Between a robot joint's housing and its plastic cover runs a seam that must pass IP54, at 0 to 50 °C, and seal again after the cover has been off.

The housing is a round tube, 116 mm outside and 110 inside, cut off at 22° to square. The seal lies on that sloping cut face. The cover has a matching recess and comes to rest 2.0 mm above the face, measured square to it. Only three screws hold the cover, and it is thin plastic, so the seal must not push hard. Nothing moves here once it is closed. 12,000 a year.

The cover is thin and has only three screws, so a solid rubber ring would bow it between them. Closed-cell foam gives way easily and still keeps water out.

The space is 2.0 mm high. I take 3 mm sheet, which is squeezed by a third: enough to follow an uneven moulded edge, and it springs back when the cover comes off.

A round tube cut at 22° shows an oval face. The gasket is therefore an oval ring, 116 / cos 22° = 125.1 mm long and 116 mm wide outside, and 118.6 × 110 mm inside. It covers the whole rim, with a web of 3 mm or a little more. Cut flat to this shape, it lies on the slope without stretching. A steel-rule die cuts it from sheet in one stroke.

The model, in CadQuery:

```python
"""Large cap gasket."""

from math import cos, radians
import cadquery as cq

RIM_SLOPE = 22
GASKET = 3
barrel = 58
bore = 55

result = (
    cq.Workplane("XY")
    .ellipse(barrel / cos(radians(RIM_SLOPE)), barrel)
    .ellipse(bore / cos(radians(RIM_SLOPE)), bore)
    .extrude(GASKET)
)
```
